Ten a year are needed of a rail that links the mast tops of a field vehicle and carries its plastic roof.

- Datum: midway between the axles, y rearward, floor z = 0. The rail lies along y.
- It rests on five cross bars, 15 mm thick, with top edges at z = 1485. Each has an upright M10 thread under the rail, at y = −1720.5, −1459.5, 219.5, 480.5 and 1405.5. All screws go in from above before the roof is on.
- The roof's flat underside is at z = 1545. It slopes down to z = 1500 at both ends, near y = −1722 and 1406.
- M6 roof screws enter from above at y = −1600, −1120, −980, 200 and 1280.
- A person leaning on the roof puts 1 kN on one rail.

Bar tops and roof are 60 mm apart, so a 60 × 40 × 3 box tube on edge fills the height exactly. The longest gap between bars is 1679 mm. With 1 kN at its middle, the moment is 420 N m and the stress 420,000/8600 = 49 MPa.

I saw both ends at 55° from square, with the long side down. That keeps the rail inside the sloping roof ends. It also opens the tube above the two end screws, so they can be reached. The three inner M10 screws drop through 18 mm holes in the top wall and clamp only the bottom wall, through 11 mm holes. Clamping both walls would squash the tube.

A 3 mm wall is too thin for a good M6 thread, so the top has five 9 mm holes for blind rivet nuts. S355, painted.

The model, in OpenSCAD:

```openscad
// Roof rail. The model's z is the vehicle's y, from the same datum; its x points up from the rail's mid-height, 1515 above the floor.

$fn = 96;
eps = 0.01;

RAIL_CLEAR = 11;  // M10
MAST_Y = [-1590, 350];
MAST_HALF = 123;
BAR = [800, 80, 15];
SILL_Y = [MAST_Y[0] - MAST_HALF, 1398];
ROOF_RAIL = [40, 60, 3, 5];
ROOF_RAIL_MITRE = 55;
RAIL_OVERHANG = 15;
ROOF_SCREWS = [-1600, -1120, -980, 200, 1280];
HITCH_Y = SILL_Y[1] + BAR[2];
RIVET_NUT = 9;

// nose, front, rear, stay, hitch
BAR_Y = [
    MAST_Y[0] - MAST_HALF - BAR[2] / 2,
    MAST_Y[0] + MAST_HALF + BAR[2] / 2,
    MAST_Y[1] - MAST_HALF - BAR[2] / 2,
    MAST_Y[1] + MAST_HALF + BAR[2] / 2,
    HITCH_Y - BAR[2] / 2
];
RAIL_RUN = ROOF_RAIL[1] / 2 * tan(ROOF_RAIL_MITRE);
RAIL_ENDS = [
    BAR_Y[0] - RAIL_OVERHANG + RAIL_RUN,
    BAR_Y[4] + RAIL_OVERHANG - RAIL_RUN
];

width = ROOF_RAIL[0];
height = ROOF_RAIL[1];
wall = ROOF_RAIL[2];
radius = ROOF_RAIL[3];

module rounded_rectangle(width, height, radius) {
    offset(r = radius)
        square([width - 2 * radius, height - 2 * radius], center = true);
}

module box_section(width, height, wall, radius) {
    difference() {
        rounded_rectangle(width, height, radius);
        rounded_rectangle(width - 2 * wall, height - 2 * wall, radius - wall);
    }
}

// A box section along z; start and end are mitres, which move the cut along z with x.
module box_tube(width, height, wall, radius, low, high, start = 0, end = 0) {
    reach = width;
    intersection() {
        translate([0, 0, low - reach])
            linear_extrude(high - low + 2 * reach)
                box_section(width, height, wall, radius);
        rotate([90, 0, 0])
            linear_extrude(2 * height, center = true)
                polygon([
                    [-reach, low - reach * tan(start)],
                    [reach, low + reach * tan(start)],
                    [reach, high + reach * tan(end)],
                    [-reach, high - reach * tan(end)]
                ]);
    }
}

// Holes through one wall: side is 1 for the top, -1 for the bottom.
module bore(diameter, side, places) {
    for (y = places)
        translate([side * height / 2, 0, y])
            rotate([0, side * 90, 0])
                translate([0, 0, -wall - eps])
                    cylinder(d = diameter, h = wall + 2 * eps);
}

difference() {
    box_tube(height, width, wall, radius, RAIL_ENDS[0], RAIL_ENDS[1],
             ROOF_RAIL_MITRE, -ROOF_RAIL_MITRE);
    bore(RAIL_CLEAR, -1, BAR_Y);
    bore(18, 1, [for (i = [1:3]) BAR_Y[i]]);
    bore(RIVET_NUT, 1, ROOF_SCREWS);
}
```
